- Closes the mouth of a PA6-GF30 housing, holds eight contact pins and backs the seal round their wires.
- Datum: the housing's rim and axis; forward is away from the housing.
- Mouth: 40 mm square inside, 42.8 mm outside; from about z = 8 up, its +y side steps in by 3.3 mm on a 45° slope. The joint must be watertight and permanent.
- Pin carrier: back face 3.5 mm forward. Two 2.9 × 9.5 mm screws come through it at y = −1.5, z = ±10, from heads 1.3 mm ahead of that face.
- Sponge seal on that face: 3 mm thick, to be squeezed to 2 mm.
- Pins: at y = −14.5 and 11.5, z = ±5 and ±15. Collar 7.3 mm, its back 18 mm forward; barrel 6.2 mm. They are drawn in from the housing's side, wire last.
- Carrier pockets round the pins: 10 × 8 mm.
- Push: 19 N a pin, 150 N in all.
- 20,000 a year.

Eight pins that click in need sprung arms, and a permanent watertight joint between like plastics can be welded. Both point to a moulding in the housing's own PA6-GF30.

The plate is 1.5 mm thick. Behind it a 2 mm step enters the mouth: first a band 0.2 mm oversize on each side, which melts in ultrasonic welding, then a pilot 0.2 mm undersize.

Two arms, 16.3 mm long, stand at each pin. Their bore narrows from 7.5 mm at the plate to 6.3 mm at the tips, so a 7.3 mm collar, riding on their edges, spreads each by 0.6 mm at the tip. They are strained most on the way there, 6.5 mm from the plate, where it spreads them by 0.15 mm on a short lever. Their inner edges lie 1.03 mm from the neutral line, so the strain is about 3 × 1.03 × 0.15 / 6.5² = 1.1%. Dry PA6-GF30 bears about 1.5% once. The tips close 0.2 mm behind the collar. Once the carrier is on, its pockets leave the arms only about 0.1 mm a side, so they can't open.

Two bosses stand 2 mm proud of the plate and set the seal's squeeze. Their screw holes are 9 mm deep and blind, so no water passes.

The model, in build123d:

```python
"""Carrier cover. Shuts the housing's mouth with a shear joint. Each pin is drawn through it until two latches click behind the collar and hold it straight.
x runs into the housing, whose rim is at x = 60.5; forward is -x."""

from math import radians, tan
from build123d import *

DRAFT, ROOT_R = 0.5, 0.4  # of all mouldings
CASING_L = 130
POLES_Y, COLUMN_PITCH, POLE_PITCH = -1.5, 26, 10
COLUMNS = [(POLES_Y + side * COLUMN_PITCH / 2, 0) for side in (-1, 1)]
POLES = [(y, (1.5 - row) * POLE_PITCH) for y, _ in COLUMNS for row in range(4)]
STUB_COLLAR_T = 1
CARRIER_L = 57
CARRIER_FLOOR = 2.5
SLOT_L = 39
SEAL_FITTED = 2
PLATE_T, WIRE_HOLE_D, LATCH_W, LATCH_H, LATCH_BORE, LATCH_PLAY = 1.5, 7.8, 9.8, 4, 6.3, 0.2
STEP_L, SHEAR_BITE = 2, 0.2
BOSS_D = 6.4
BOSS_L = 10.5
BOSS_PILOT_D = 2.5
BOSS_PILOT_L = 9
SCREWS = [(POLES_Y, z) for z in (-10, 10)]
PLATE_X = CARRIER_L + SEAL_FITTED
COLLAR_X = SLOT_L + CARRIER_FLOOR
LATCH_X = COLLAR_X + STUB_COLLAR_T + LATCH_PLAY
BODY = 44.2
BODY_L = 11.5
FLANGE_T = 4
ROOM, NOTCH_Y, NOTCH_Z = 38.6, 18.8, 8.8  # the housing's inside at its floor, and the notch in its +y side
FLANGE_X = CASING_L + BODY_L
FLOOR_X = FLANGE_X + FLANGE_T / 2
RIM_X = PLATE_X + PLATE_T
SLOPE = tan(radians(DRAFT))
UP = (Align.CENTER, Align.CENTER, Align.MIN)


def edges_at(builder, x):
    """The edges that the last feature left in the plane at x."""
    return builder.edges(Select.LAST).filter_by_position(Axis.X, x - 0.01, x + 0.01)


def spigot_section(size, radius):
    """The housing's notched square, with all its faces moved in until it is that size."""
    half, inset = size / 2, (BODY - size) / 2
    side, knee = NOTCH_Y - inset, NOTCH_Z - inset * tan(radians(45 / 2))
    with BuildSketch(mode=Mode.PRIVATE) as section:
        Polygon((-half, -half), (half, -half), (half, knee), (side, knee + half - side), (side, half), (-half, half), align=None)
        fillet(section.vertices(), radius)
    return section.sketch


def wire_ways():
    """They narrow through the cover toward the latches' tips."""
    with BuildPart(mode=Mode.PRIVATE) as ways, Locations(Plane.YZ.offset(LATCH_X)), Locations(POLES):
        Cone(LATCH_BORE / 2, WIRE_HOLE_D / 2, RIM_X + STEP_L - LATCH_X, align=UP)
    return ways.part


mouth = ROOM + 2 * (FLOOR_X - RIM_X) * SLOPE
with BuildPart() as cover:
    with BuildSketch(Plane.YZ.offset(RIM_X)):
        add(spigot_section(BODY - 2 * (FLANGE_X - RIM_X) * SLOPE, PLATE_T))
    extrude(amount=-PLATE_T)
    for bite, length in ((SHEAR_BITE, STEP_L / 2), (-SHEAR_BITE, STEP_L)):  # the tight band melts in the weld, into the play of its pilot
        with BuildSketch(Plane.YZ.offset(RIM_X)):
            add(spigot_section(mouth + 2 * bite, PLATE_T + bite))
        extrude(amount=length)
    with BuildSketch(Plane.YZ.offset(PLATE_X)), Locations(SCREWS):  # stops for the seal's squeeze
        Circle(BOSS_D / 2)
    extrude(amount=-SEAL_FITTED)
    with BuildSketch(Plane.YZ.offset(RIM_X)), Locations(SCREWS):
        Circle(BOSS_D / 2)
    extrude(amount=CARRIER_L + BOSS_L - RIM_X, taper=2 * DRAFT)
    fillet(edges_at(cover, RIM_X + STEP_L), ROOT_R)
    with BuildSketch(Plane.YZ.offset(CARRIER_L)), Locations(SCREWS):  # the screws' holes are blind
        Circle(BOSS_PILOT_D / 2)
    extrude(amount=BOSS_PILOT_L, taper=DRAFT, mode=Mode.SUBTRACT)
    with BuildSketch(Plane.YZ.offset(PLATE_X)), Locations(POLES):  # the carrier's pockets lock the latches shut
        RectangleRounded(LATCH_W, LATCH_H, ROOT_R)
    extrude(amount=LATCH_X - PLATE_X, taper=DRAFT)
    add(wire_ways(), mode=Mode.SUBTRACT)

result = cover.part
```
